A gel cartridge lies in two spring clips inside the belly pod of a drone. This cover closes the opening through which crews change it.

Datum: lower front corner of the opening, on the pod's outer face.
- Opening: 51.6 mm long, 45 mm high, in a flat wall. Its lower front corner is cut off, from 14 mm along to 8 mm up; other corners have 3 mm radii.
- Two M3 x 6 button-head screws, at 6 mm along and 40.5 mm up, and at 46 mm along and 3.7 mm up. Their bosses lie 1.6 mm inside the outer face.
- The 24 mm cartridge lies lengthwise, 20 mm up, its side 4 mm inside the outer face. The clips are at 20 and 38 mm along and open towards the cover, with a 22.4 mm mouth.
- The 17 g cartridge must not shake out of them.
- Outer face flush. 40 a year.

The cover does two jobs: it closes the pod and it backs up the clips. The bosses lie 1.6 mm inside the outer face, so a 1.6 mm plate finishes flush.

Its outline follows the opening with 0.3 to 0.4 mm of play all round. The cut corner also means that it fits only one way.

Two ribs, 2 mm wide and 10 mm high, stand opposite the clips' mouths. They are 2.1 mm deep and end 0.3 mm short of the cartridge. They don't press on it, but it cannot move far enough to leave the clips.

The part is sintered in nylon, lying flat. The ribs come with the plate, and 40 a year need no tool. Two 3.4 mm holes at opposite corners take the screws; the load is a 17 g cartridge, so two are enough and make the change quick.

The model, in build123d:

```python
"""Hatch. Lies flush in the pod's flank, and two ribs keep the gel cartridge in its clips

Drawn in its place on the drone: x runs inwards from the outer face, y aft, z up. The brief's datum is at (-38, -122, 14).
"""

import math
from build123d import *

ARM_Z = 80
CLEAR_M3 = 3.2
PLATE_T = 3
CLAMP_H = 11
FLOOR_Z = ARM_Z - CLAMP_H - PLATE_T
WALL = 1.6
SEAM = 0.3
BELLY_Z = FLOOR_Z - 2
POD = ((-162, 30, 31, 24, 36), (-148, 38, 19, 20, 31), (-136, 38, 7, 24, 27), (-106, 38, 6, 34, 11), (-8, 38, 2, 34, 7))
SNOUT_X = 8.5
SNOUT_YS = (-157, -112)
SERVICE_Z = 30
POD_BLEND, SNOUT_FLARE = 4, ((-156, 9, 26), (-148, 16, 19), (-137, 15, 8))  # the snout blends into the chin: y, half width, height
SKID_X, SKID_Y, SKID_W = 33, -52, 7.6
SOCKET_BOSS = 8
GEL_AT = (-22, -107, 34)
GEL_D = 24
GEL_CLIPS = (-102, -84)
HATCH, HATCH_SCREWS = (-122, -70.4, 14, 59), ((-116, 54.5), (-76, 17.7))  # in the right flank
BASE = (Align.CENTER, Align.CENTER, Align.MIN)
CUT, KEEP = Mode.SUBTRACT, Mode.INTERSECT
X = Vector(1, 0, 0)
Y = Vector(0, 1, 0)
SIDES = (1, -1)


def outline(points, plane=Plane.XY):
    """A closed outline through (u, v) or (u, v, corner radius)."""
    corners = []
    for k, p in enumerate(points):
        here, radius = Vector(*p[:2]), p[2] if len(p) > 2 else 0
        a, b = ((Vector(*points[j % len(points)][:2]) - here).normalized() for j in (k - 1, k + 1))
        half = math.radians(a.get_angle(b)) / 2
        run = radius / math.tan(half)
        corners.append((here + a * run, here + (a + b).normalized() * (radius / math.sin(half) - radius),
                        here + b * run) if radius else (here,))
    edges = []
    for corner, following in zip(corners, corners[1:] + corners[:1]):
        if len(corner) == 3:
            edges.append(Edge.make_three_point_arc(*corner))
        edges.append(Edge.make_line(corner[-1], following[0]))
    return plane * Face(Wire(edges))


def both_sides(half):
    """The points of one side, followed by their mirror images."""
    return [*half, *((-p[0], *p[1:]) for p in reversed(half))]


def across(y, z=0, lean=0):
    """The cross plane at y, whose sketch axes are x and z; its top leans forward about height z."""
    return Plane((0, y, z), x_dir=X, z_dir=(-Y).rotate(Axis.X, lean))


def beside(x):
    """The lengthwise plane at x, whose sketch axes are y and z."""
    return Plane.YZ.offset(x)


def slab(x0, x1, y0, y1, z0, z1, mode=Mode.ADD):
    with Locations(((x0 + x1) / 2, (y0 + y1) / 2, (z0 + z1) / 2)):
        Box(abs(x1 - x0), abs(y1 - y0), abs(z1 - z0), mode=mode)


def rods(starts, way, d, length, mode=Mode.ADD):
    """Round bosses, or holes with mode CUT, from each start along way."""
    with Locations(*(Plane(Vector(*p), z_dir=way) for p in starts)):
        Cylinder(d / 2, length, align=BASE, mode=mode)


def pod_section(row, inset=0, top=BELLY_Z):
    y, half, under, foot, knee = row
    flank = [(half - inset, top), (half - inset, knee + inset * 0.7, 4 - inset), (foot - inset * 0.5, under + inset * 1.3, 4 - inset)]
    return outline(both_sides(flank), across(y))


def pod_skin():
    """The pod's outside: a body with a swept chin, the snout and two skids."""
    with BuildPart() as skin:
        loft([pod_section(row) for row in POD], ruled=True)
        fillet(skin.edges().group_by(Axis.Y)[0].filter_by(lambda edge: abs(edge.center().X) > 1), POD_BLEND)
        loft([outline(both_sides([(SNOUT_X - 0.5, 1), (SNOUT_X - 0.5, z / 3), (x, z), (x, z + 2)]), across(y)) for y, x, z in SNOUT_FLARE],
             ruled=True)
        extrude(outline([(SNOUT_YS[0], 0, 1.5), (SNOUT_YS[1], 0), (SNOUT_YS[1] + 10, 8), (SNOUT_YS[1], 34), (SNOUT_YS[0], 34)], beside(0)),
                SNOUT_X, both=True)
        rods([(0, POD[0][0], SERVICE_Z)], Y, 12, SOCKET_BOSS)
        for s in SIDES:
            extrude(outline([(SKID_Y, 7), (SKID_Y + 5, 0), (POD[-1][0], 0), (POD[-1][0], 7)], beside(s * SKID_X)), SKID_W / 2, both=True)
    return skin.part


def hatch_outline(inset, x):
    y0, y1, z0, z1 = (edge + inset * way for edge, way in zip(HATCH, (1, -1, 1, -1)))
    return outline([(y0, z0 + 8, 3), (y0 + 14, z0, 3), (y1, z0, 3), (y1, z1, 3), (y0, z1, 3)], beside(x))


flank, skin = -POD[1][1], pod_skin()
with BuildPart() as hatch:
    extrude(hatch_outline(SEAM, flank), WALL, dir=X)
    for y in GEL_CLIPS:
        slab(flank + WALL, GEL_AT[0] - GEL_D / 2 - SEAM, y - 1, y + 1, GEL_AT[2] - 5, GEL_AT[2] + 5)
    rods([(flank, y, z) for y, z in HATCH_SCREWS], X, CLEAR_M3 + 0.2, WALL, CUT)
    add(skin, mode=KEEP)

result = hatch.part
```
